This link joins the moving end of a soft actuator to one of the two light linkages that keep it running straight. We use 80 a year.

Datum: the outer face of the actuator's crosspiece, heights from its axis. The crosspiece is 0.16 mm thick, 2.2 mm wide, and its top is at 2.95 mm. A slot with round ends goes through it for the link, 1.16 mm wide, 0.16 mm high and centred at 2.60 mm. The linkage ends in a flat strip 1.8 mm wide, parallel to the axis, with its upper face at 2.52 mm. Its stiff part runs from 0.19 to 0.69 mm out; from there on it bends.

Actuators vary in length by 0.15 mm either way, and this joint has to absorb that at assembly with the strip held still. At 330 Hz it carries 0.05 N lengthwise and 0.04 N sideways. The actuator's end is live at 1925 V, so the link must insulate.

Absorbing the length error calls for a lap, not a butt joint. The link is a flat blade that lies on the strip's upper face with 0.02 mm of glue. It reaches 0.64 mm out, 0.05 mm short of the bending part. That gives a lap of 0.45 mm, and 0.30 mm is left when the actuator is 0.15 mm short. When it is 0.15 mm long, the blade overhangs the bending part by 0.10 mm without touching it.

At the other end a tenon, 1.0 mm wide, fills the crosspiece's thickness. The blade is 1.4 mm wide, so its shoulders seat on the face and set it square. Sideways load bends the tenon on edge: 0.04 × 0.64 / 0.02 = 1.3 MPa.

Phenolic laminate of 0.12 mm insulates and adds little moving mass. It is laser-cut, with 0.06 mm chamfers on the tenon.

The model, in CadQuery:

```python
"""Guide connector.

x runs outward from the crosspiece's outer face; z = 0 is the blade's underside, 2.54 mm above the actuator's axis.
The constants that end in _X count from the frame's front instead, 1.66 mm further out.
"""

import math
import cadquery as cq

PLATE = 0.16
GLASS = 0.12
SKIN = 0.07
MAIN_FILM, GROUND_FILM = 0.05, 0.1  # polyimide film, for the main linkage's drive leaf and its ground leaf
BOND = 0.012  # acrylic sheet adhesive, tacked to the skins' stock and cut with it
MAIN_STACK = MAIN_FILM + 2 * (BOND + SKIN)
GROUND_STACK = GROUND_FILM + 2 * (BOND + SKIN)
LEAD_IN = 0.06  # chamfer on the end of a tab
TAB = 1.0
BACK_PLATE_X = -7.56  # the face that carries the actuator
ROLL_L = 5.0
CONTACT_FLOOR = 0.05
INSULATOR_T = 2 * PLATE
INNER_CAP_X = BACK_PLATE_X + INSULATOR_T
ROLL_X = INNER_CAP_X + PLATE + CONTACT_FLOOR
OUTER_CAP_X = ROLL_X + ROLL_L + CONTACT_FLOOR
YOKE_X = OUTER_CAP_X + PLATE
GUIDE_CONNECTOR_W = 1.4
CONNECTOR_SETBACK = 0.05
STROKE = 41  # degrees through which the actuator swings its wing; short, to spare the flexures
BIAS = 12  # degrees from the radial, at which the wing is held while this link is glued
MAIN_GAP = 0.55  # free length of a flexure in the drive leaf
GROUND_GAP = 1.1  # the ground flexure is thick and long, so that the push on the crank can't kink it at one end
MAIN_COUPLER = 1.3  # from flexure to flexure; its length keeps the side force on the guides small
MAIN_X = 0.95
MAIN_SPACER = 3 * PLATE
MAIN_CRANK = MAIN_SPACER + (MAIN_STACK + GROUND_STACK) / 2
GROUND_SETBACK = (GROUND_GAP - MAIN_GAP) / 2  # both flexures end at the crank's block, so the longer one's middle lies further in
GROUND_X = MAIN_X - GROUND_SETBACK


def main_arm(angle):
    a = math.radians(angle)
    return cq.Vector(
        GROUND_SETBACK * math.cos(a) - MAIN_CRANK * math.sin(a),
        GROUND_SETBACK * math.sin(a) + MAIN_CRANK * math.cos(a),
        0,
    )  # from the ground flexure to the drive flexure


MAIN_Y = -main_arm(BIAS).y  # puts the drive film on the actuator's axis
MAIN_PINS = [cq.Vector(GROUND_X, MAIN_Y, 0) + main_arm(angle) for angle in (BIAS, STROKE / 2, -STROKE / 2)]
WRIST_X, WRIST_IN, WRIST_OUT = (pin.x - math.sqrt(MAIN_COUPLER ** 2 - pin.y ** 2) for pin in MAIN_PINS)
TRAVEL_IN, TRAVEL_OUT = WRIST_IN - WRIST_X, WRIST_OUT - WRIST_X  # voltage only lengthens the roll; resonance carries it back past rest
THROW = (TRAVEL_IN + TRAVEL_OUT) / 2  # from rest to mid-stroke
GUIDE_GAP, GUIDE_COUPLER = 0.65, 0.9
GUIDE_X = 0.4


def tenoned(length, width, tenon_l, tenon_w):
    tenon = (
        cq.Workplane("XY")
        .box(tenon_l, tenon_w, GLASS, centered=(False, True, False))
        .edges("|Z and <X")
        .chamfer(LEAD_IN)
        .translate((-tenon_l, 0, 0))
    )
    return cq.Workplane("XY").box(length, width, GLASS, centered=(False, True, False)).union(tenon)


length = GUIDE_X - THROW - GUIDE_COUPLER - GUIDE_GAP / 2 - CONNECTOR_SETBACK - YOKE_X - PLATE

result = tenoned(length, GUIDE_CONNECTOR_W, PLATE, TAB)
```
